- Holds one side of a 3.9 kg laser scanner on a robot's deck and lets an attendant level its beam by 2° each way, then clamp it.
- Scanner side: flat and upright, with two M5 threads on one vertical line, 74 and 31 mm above the deck. It turns about the upper one.
- Deck: M5 nuts 21.5 mm out from the scanner's side, 14 mm ahead of and behind that line. A recess for the scanner reaches 2.5 mm out from its side.
- Room: the scanner's window ends 29 mm ahead of the line, and its hood begins 90 mm above the deck.
- Load: jolts of 3 g in any direction, shared by two brackets.
- Rain, −20 to +40 °C.
- 200 a year, for left and right sides.

An angle of sheet metal does it: one leg on the scanner, one on the deck. Sideways jolts bend it most. Half of 3.9 kg × 3 g is 57 N, and × 74 mm / 72 mm³ that is 59 MPa at the bend, for 3 mm sheet, 48 mm wide. 5052 aluminium yields at about three times that. It is laser cut, bent once with a 4 mm inside radius, and powder coated.

The upper hole is a plain 5.5 mm, for the pivot. The lower one, 43 mm below, must allow 43 × sin 2° = 1.5 mm each way, so it is a slot 8 mm long for a 5 mm stud. A knob there clamps the angle.

The upright is 87 mm high and stays under the hood. Its 24 mm half-width stays behind the window. The foot reaches 31 mm out from the scanner, past the deck's screws, and its flat begins 7 mm out, clear of the recess.

Everything is symmetrical about the pivot's line, so one piece serves both sides.

The part in FreeCAD (millimetres):

```python
"""Scanner bracket. Serves on either side. The scanner swings about the upper screw to level its beam, and the knob clamps it.

Here z is the height above the floor, with the deck at 466; x runs out from the scanner's middle, with its side at 77.5; the bracket is drawn with the pivot's line at y = 0.
"""

import math
import FreeCAD as App
import Part
from FreeCAD import Vector


def corners(a, b, x=0, y=0):
    """Four points, a and b to each side of x, y."""
    return [(x + i * a, y + j * b) for j in (-1, 1) for i in (1, -1)]


CLEAR = {2: 2.4, 3: 3.4, 4: 4.5, 5: 5.5, 6: 6.6, 8: 9, 10: 11}
DECK_Z = 466
SCANNER_W = 155
SCANNER_SWING = 2
BRACKET_T, BRACKET_R, BRACKET_Y, BRACKET_W, BRACKET_TOP, BRACKET_FOOT = 3, 4, 92, 48, 553, 31
SCANNER_KNOB = (BRACKET_Y, 497)
SCANNER_PIVOT = (BRACKET_Y, 540)
BRACKET_SCREWS = corners(99, 14, y=BRACKET_Y)


def edges_at(shape, *points):
    """The edges whose middles lie at the points."""
    return [e for e in shape.Edges if any(e.CenterOfMass.distanceToPoint(p) < 0.01 for p in points)]


def slot(x, z, length, d):
    """A level slot's outline, across x and centred on y = 0."""
    r = d / 2
    h = length / 2 - r
    return Part.Wire([
        Part.LineSegment(Vector(x, -h, z + r), Vector(x, h, z + r)).toShape(),
        Part.Arc(Vector(x, h, z + r), Vector(x, h + r, z), Vector(x, h, z - r)).toShape(),
        Part.LineSegment(Vector(x, h, z - r), Vector(x, -h, z - r)).toShape(),
        Part.Arc(Vector(x, -h, z - r), Vector(x, -h - r, z), Vector(x, -h, z + r)).toShape(),
    ])


x = SCANNER_W / 2
side = BRACKET_W / 2
end = x + BRACKET_FOOT
inner_x, inner_z = x + BRACKET_T, DECK_Z + BRACKET_T

section = [(x, BRACKET_TOP), (x, DECK_Z), (end, DECK_Z), (end, inner_z), (inner_x, inner_z), (inner_x, BRACKET_TOP)]
outline = Part.makePolygon([Vector(px, -side, pz) for px, pz in section + section[:1]])
bracket = Part.Face(outline).extrude(Vector(0, BRACKET_W, 0))

# The bend
bracket = bracket.makeFillet(BRACKET_R + BRACKET_T, edges_at(bracket, Vector(x, 0, DECK_Z)))
bracket = bracket.makeFillet(BRACKET_R, edges_at(bracket, Vector(inner_x, 0, inner_z)))

# The corners at the top and at the foot's end
bracket = bracket.makeFillet(8, edges_at(bracket, *[Vector(x + BRACKET_T / 2, y, BRACKET_TOP) for y in (-side, side)]))
bracket = bracket.makeFillet(5, edges_at(bracket, *[Vector(end, y, DECK_Z + BRACKET_T / 2) for y in (-side, side)]))

for px, py in BRACKET_SCREWS:
    if px > 0:
        bracket = bracket.cut(Part.makeCylinder(CLEAR[5] / 2, BRACKET_T, Vector(px, py - BRACKET_Y, DECK_Z)))
bracket = bracket.cut(Part.makeCylinder(CLEAR[5] / 2, BRACKET_T, Vector(x, 0, SCANNER_PIVOT[1]), Vector(1, 0, 0)))

slot_length = 5 + 2 * round((SCANNER_PIVOT[1] - SCANNER_KNOB[1]) * math.sin(math.radians(SCANNER_SWING)), 1)
knob_slot = Part.Face(slot(x, SCANNER_KNOB[1], slot_length, CLEAR[5]))
bracket = bracket.cut(knob_slot.extrude(Vector(BRACKET_T, 0, 0)))

result = bracket
Part.show(result)
```
